- We need the case of a sealed, rechargeable battery cell, open at the top. Volume is 1,000,000 a year, and cost matters more than weight.
- Heights are from the underside of the base. The lid, of 3003 aluminium, measures 173.9 x 71.5 mm with 3 mm corner radii. It rests on the rim at 202.5 mm, flush outside, and the joint must stay gas-tight for life. The lid's plug will be matched to the bore.
- Inside stand film-wrapped electrode rolls, 170.6 x 65.3 mm. They may swell by 2.2 mm in thickness. A spacer of 167 x 65 mm lies flat under them.
- The base stands on a cold plate, with a flat insulating patch of 167.9 x 65.5 mm between.
- The broad faces are clamped with 3 kN. Fault gas may reach 1.2 MPa once; the case may deform but not leak.
- The electrolyte is a sodium salt in carbonates, at -40 to 70 °C.

A tight case is easiest to guarantee with few seams, so the can is drawn in one piece and only the lid has to be welded. It is 2.8 times as deep as it is thick, which takes several draws with an anneal. 3003 aluminium draws well and welds to the lid.

Walls and floor are all 0.8 mm. At 1.2 MPa the gas pushes on each broad face with 1.2 × 172.3 × 202 = 42 kN, far more than the 3 kN of the clamp. If the broad faces can move out, a narrow wall carries up to 1.2 × 172.3/2 = 103 N/mm, or 129 MPa, away from the floor and lid. Soft 3003 breaks at about 110 MPa, so the can is not sure to hold by itself. The clamp must have fixed plates that hold the broad faces against 42 kN. The walls then carry about 1.2 × 69.9/2 = 42 N/mm, or 52 MPa, which is about half of what soft 3003 bears.

With no help from the lid, 3 kN puts 3000/(0.8 × 579) = 6.5 MPa on the narrow walls and floor. A pinned 0.8 mm wall buckles at about 8 MPa over 70 mm. Both loads need a test.

The bore is 172.3 x 69.9 mm, which leaves 4.6 mm for swelling and tolerance. Upright and bottom edges have 3 mm radii outside and 2.2 mm inside. This keeps the wall even round the bends and leaves the floor flat under the whole spacer.

CAD program (FreeCAD, mm):

```python
"""Can."""

import FreeCAD as App
import Part
from FreeCAD import Vector

WIDTH = 174.1
THICK = 71.7
SHOULDER = 204.5
CORNER_R = 3
FILM = 0.1
PATCH_T = 0.3
CAN_W, CAN_T = WIDTH - 2 * FILM, THICK - 2 * FILM
WALL = 0.8
BORE_W, BORE_T, BORE_R = CAN_W - 2 * WALL, CAN_T - 2 * WALL, CORNER_R - WALL
LID_T = 2
COIN = 0.6
CAN_Z = 2 * FILM
LID_TOP = SHOULDER - PATCH_T - FILM
LID_Z = LID_TOP - LID_T
CAN_H = LID_Z + COIN - CAN_Z


def rounded_tub(width, thick, height, radius):
    tub = Part.makeBox(width, thick, height, Vector(-width / 2, -thick / 2, 0))
    edges = [e for e in tub.Edges if e.CenterOfMass.z < height - 0.01]
    return tub.makeFillet(radius, edges)


can = rounded_tub(CAN_W, CAN_T, CAN_H, CORNER_R)
bore = rounded_tub(BORE_W, BORE_T, CAN_H, BORE_R).translated(Vector(0, 0, WALL))

result = can.cut(bore)
Part.show(result)
```
